Design the wall between a laser cutter's working space and the electrical bay to its right. In mm, y from the front and z from the floor, it closes a steel frame from y = 41.5 to 1,398.5 and z = 191.2 to 760.

Bay side:
- backplate with units, about 16 kg, on six M5 posts: y 285, 695, 1,070 at z 681; y 285, 695, 1,155 at z 209
- air valve, M4: y 1,310, z 570 and 610

Working side:
- two lift limit switches, M4: y 939 and 959, at z 549 and at z 701

Cables pass in 25 mm snap-in bushings at (150, 470), (1,330, 470) and (1,296, 635). M4 earth studs go at (1,215, 470) on the bay side and (75, 335) on the working side. The fume duct ends against the wall's working side, from y 1,094 to 1,280 and z 533 to 719.

Fitters reach only one face at a time. Smoke and scraps must stay out of the bay. 300 a year.

This is a partition that also serves as a mounting board. One flat sheet of DC01, 1.5 mm thick, fills the frame. Its edges are welded to the tubes and floor around it, which stiffen it, so it has no folds. A sheet exactly as big as the frame, 1,357 x 568.8 mm, would be kept out by a post that stands slightly inward. The outline therefore stops 1 mm short of the frame at both ends and at the top, which leaves 1,355 x 567.8 mm. The weld bridges the gap, with sealant wherever the bead stops.

The only openings for cables are three 25 mm holes, and bushings line those. The rest stays closed against smoke and scraps. The bushings alone wouldn't close their holes: each leaves a 22 mm bore, wider than its cables, where smoke could pass. Once the cables are in, each bore is therefore packed round them with flame-retardant sealing putty. It stays soft, so a cable can still be changed.

A 1.5 mm sheet holds about two turns of an M4 thread, and nobody can hold a nut on the far face. All threads therefore come from fasteners pressed in while the sheet is loose: 7.1 mm holes for the backplate's posts, 5.4 mm for the M4 nuts and 4 mm for the earth studs. The six posts share 16 kg, so each carries 16 x 9.81 / 6 = 26 N.

Laser cutting makes the outline and all 17 holes in one go, which keeps the patterns true to each other. The sheet is powder-coated after welding, with the fasteners masked.

The part in FreeCAD (millimetres):

```python
"""Right bulkhead."""

import FreeCAD as App
import Part
from FreeCAD import Vector

SIDES = (-1, 1)
DEPTH = 1440
BASE_Z, SEAM_Z = 150, 800
T = 1.5  # sheet steel
LINING = 1.2  # thickness of the floor under the sheet
TUBE = 40
SILL_Z = BASE_Z + TUBE
FLOOR_Z = SILL_Z + LINING
UNDER_Z = SEAM_Z - TUBE
SPAN = DEPTH - 2 * (T + TUBE)
EDGE_GAP = 1  # at both ends and the top, so that the sheet goes in between welded posts
BUSHING_D = 25  # each bushing's bore is packed with sealing putty once its cables are in
BULKHEAD_PORTS = {"sensors": (150, 470), "services": (1330, 470), "motors": (1296, 635)}
AIR_Z = 590
Z_TRAVEL = 200
BED_Z = SEAM_Z + 3  # the slats rise over both sills, so that long stock lies on the bed
HEAD_Y = 550
BLOCK_H = 28
RAIL_BED_T = 8
CARRIAGE_T = 12
CARRIAGE_Z = SEAM_Z + RAIL_BED_T + BLOCK_H
BEAM_Z = CARRIAGE_Z + CARRIAGE_T
STEEL_GAP, ALUMINIUM_GAP = 2, 1  # a 5 mm inductive switch is sure of a small steel target at 2.8, and of aluminium at 1.6
Y_HOME_Z = BEAM_Z - ALUMINIUM_GAP
SENSOR_SLOTS = [(side * 9, SEAM_Z - TUBE / 2 - Y_HOME_Z) for side in SIDES]
CROSS_TUBE_H = 50
SLAT_H = 25
BED_FRAME_Z = BED_Z - SLAT_H
LIFT_YS = (HEAD_Y - 300, HEAD_Y + 300)
PLATE_T = 6
LIMIT_PAST = 2
NUT_Z = BED_FRAME_Z - CROSS_TUBE_H - PLATE_T
NUT_PLATE_W = 60
LIMIT_Y, TRIP_LEAD = LIFT_YS[1] + NUT_PLATE_W / 2 + STEEL_GAP, 5  # a switch trips this far before the nut plate is level with it
LIMIT_ZS = {side: NUT_Z + (PLATE_T - Z_TRAVEL) / 2 + side * (Z_TRAVEL / 2 + LIMIT_PAST + TRIP_LEAD) for side in (1, -1)}
LIMIT_SLIDE_Y = LIMIT_Y - SENSOR_SLOTS[0][1]
LIMIT_SLIDE_SLOTS = [(31, -10), (31, 10)]
CLINCH = {4: (5.4, 7.9, 2), 5: (6.4, 8.7, 2), 6: (8.7, 11, 4)}  # shank, body, height
STANDOFF_D = {3: 4.2, 5: 7.1}
BACKPLATE_Z = 445
BACKPLATE_SCREWS = [(x, 236) for x in (-435, -25, 350)] + [(x, -236) for x in (-435, -25, 435)]
UNIT_HOLES = {
    "Laser supply": [(x, y) for x in (-183, 183) for y in (-90, 90)],
    "Controller": [(x, y) for x in (-96, 96) for y in (-45, 45)],
    "Stepper driver": [(0, -56), (0, 56)],
    "Motor supply": [(-114, 0), (114, 0)],
    "Control supply": [(-86, 0), (86, 0)],
    "Mains filter": [(-31, 0), (31, 0)],
    "Air valve": [(0, -20), (0, 20)],
    "Mains duct": [(-170, 0), (170, 0)],
    "Signal duct": [(-170, 0), (170, 0)],
    "Upright duct": [(0, -90), (0, 90)],
    "DIN rail": [(-103, 0), (103, 0)],
    "Earth bar": [(-48, 0), (48, 0)],
}
VALVE_AT = (1310, AIR_Z)
BULKHEAD_STUD = (1215, 470)
DOORWAY_STUD = (75, 335)


def shifted(spots, u, v):
    return [(a + u, b + v) for a, b in spots]


def discs(diameter, spots):
    """Cylinders along X, through the sheet, at the given y, z."""
    return [Part.makeCylinder(diameter / 2, T + 2, Vector(-T - 1, y, z), Vector(1, 0, 0)) for y, z in spots]


def make_right_bulkhead():
    sheet = Part.makeBox(T, SPAN - 2 * EDGE_GAP, UNDER_Z - EDGE_GAP - FLOOR_Z, Vector(-T, T + TUBE + EDGE_GAP, FLOOR_Z))
    holes = discs(STANDOFF_D[5], shifted(BACKPLATE_SCREWS, DEPTH / 2, BACKPLATE_Z))
    holes += discs(CLINCH[4][0], [(LIMIT_SLIDE_Y + v, z - side * u) for side, z in LIMIT_ZS.items() for u, v in LIMIT_SLIDE_SLOTS])  # lift limits
    holes += discs(BUSHING_D, BULKHEAD_PORTS.values())
    holes += discs(CLINCH[4][0], shifted(UNIT_HOLES["Air valve"], *VALVE_AT))
    holes += discs(4, [BULKHEAD_STUD, DOORWAY_STUD])
    return sheet.cut(holes)


result = make_right_bulkhead()
Part.show(result)
```
